Inside a robot joint, the gear's output ring has to drive the output flange, and both hang on one bearing ring. We need the part that links them. Datum: the bearing's inner ring, face toward the motor; Z toward the motor.

- Bearing ring: bore Ø50, Z -8 to 0. Touch its face only up to Ø53.5.
- Output flange: enters the ring from the other side up to Z -5.2 and is held by six M4 screws on Ø38, which come through it. The two parts must clamp the ring.
- Gear ring: Ø60, seats at Z 6, with a pilot Ø48 that projects 2 mm. Eight M3 screws on Ø54.
- Motor shaft: its ball bearing, 24 outside and 5 wide, lies at Z -1 to 4, with a 1 mm wave washer in front.
- A Ø11 cable tube runs through the middle.

Peak torque 52 Nm. Build 90 a year.

Three things share this part's axis: the roller bearing, the gear ring and the fast motor shaft. It is turned from bar, in 7075-T6, because the gear's M3 threads are only 5.5 mm long and carry the screws' full pull. Friction must hold 52 / (8 x 0.027) = 240 N at each screw, which at a coefficient of 0.15 takes a pull of 240 / 0.15 = 1600 N. Screws of class 8.8 give about 2200 N; stainless A2-70 gives barely 1600 N, too little to rely on. The robot's screws are stainless, so these eight must be changed to class 8.8.

A Ø50 spigot enters the bearing ring by 5 mm. It stops 0.2 mm before the output flange, so the six M4 clamp the ring between two shoulders. Mine ends at Ø53.5 and then steps back 0.5 mm, clear of the rollers.

At the gear's side, a recess of Ø48.02, 2.3 mm deep, centres the pilot. Below it is the shaft bearing's seat, Ø24.02 and 5.7 mm deep. Its lowest millimetre is for the wave washer that takes up the bearing's end play. The bearing slides in the other 4.7 mm, and its last 0.3 mm stands free in the recess.

The recess is 0.3 mm deeper than the pilot is long. In one of just 2 mm, the pilot could touch bottom before the gear ring seats at Z 6.

A 3 mm floor supports the washer. Its Ø12 hole passes the cable tube with 0.5 mm all round. The M4 threads go through 8.7 mm of solid metal, which is enough.

The model, in CadQuery:

```python
"""Spline carrier. The brief's Z 0 is z = 14 here."""

import math
import cadquery as cq

ROLLER_Z = 6
ROLLER_IN = 50
ROLLER_WIDTH = 8
ROLLER_SHOULDER, ROLLER_RELIEF = 53.5, 0.5          # its inner ring's shoulders end here, and stand clear of rollers and outer ring
SPLINE_Z = 20
GEAR_D = 60
GEAR_PCD = 54
FRONT_BEARING_Z = 13
FLANGE_PCD = 38
SEAT_6802 = 24.02 / 2
PRELOAD_ROOM = 1
PILOT_ROOM = 2.3                                    # the gear's pilot is 2 long, and must not touch bottom


def broken(points):
    """The corners of an outline; a third number chamfers that corner."""
    out = []
    for k, p in enumerate(points):
        if len(p) == 2:
            out.append(p)
            continue
        for q in (points[k - 1], points[(k + 1) % len(points)]):
            share = p[2] / math.dist(p[:2], q[:2])
            out.append((p[0] + (q[0] - p[0]) * share, p[1] + (q[1] - p[1]) * share))
    return out


def turned(points):
    """Revolves an outline of (radius, z) about z."""
    return cq.Workplane("XZ").polyline(broken(points)).close().revolve(360, (0, 0, 0), (0, 1, 0))


CARRIER_PROFILE = [(6, ROLLER_Z + 3), (ROLLER_IN / 2, ROLLER_Z + 3, 0.4), (ROLLER_IN / 2, ROLLER_Z + ROLLER_WIDTH), (ROLLER_SHOULDER / 2, ROLLER_Z + ROLLER_WIDTH),
                   (ROLLER_SHOULDER / 2, ROLLER_Z + ROLLER_WIDTH + ROLLER_RELIEF), (GEAR_D / 2, ROLLER_Z + ROLLER_WIDTH + ROLLER_RELIEF, 0.3),
                   (GEAR_D / 2, SPLINE_Z, 0.3), (24.01, SPLINE_Z, 0.3), (24.01, SPLINE_Z - PILOT_ROOM), (SEAT_6802, SPLINE_Z - PILOT_ROOM, 0.3),
                   (SEAT_6802, FRONT_BEARING_Z - PRELOAD_ROOM), (6, FRONT_BEARING_Z - PRELOAD_ROOM)]

flange_bolts = (
    cq.Workplane("XY", origin=(0, 0, ROLLER_Z + 3))
    .polarArray(FLANGE_PCD / 2, 0, 360, 6)
    .circle(4 / 2)
    .extrude(9)
)
gear_screws = (
    cq.Workplane("XY", origin=(0, 0, SPLINE_Z))
    .polarArray(GEAR_PCD / 2, 22.5, 360, 8)
    .circle(3 / 2)
    .extrude(-6)
)

result = turned(CARRIER_PROFILE).cut(flange_bolts).cut(gear_screws)
```
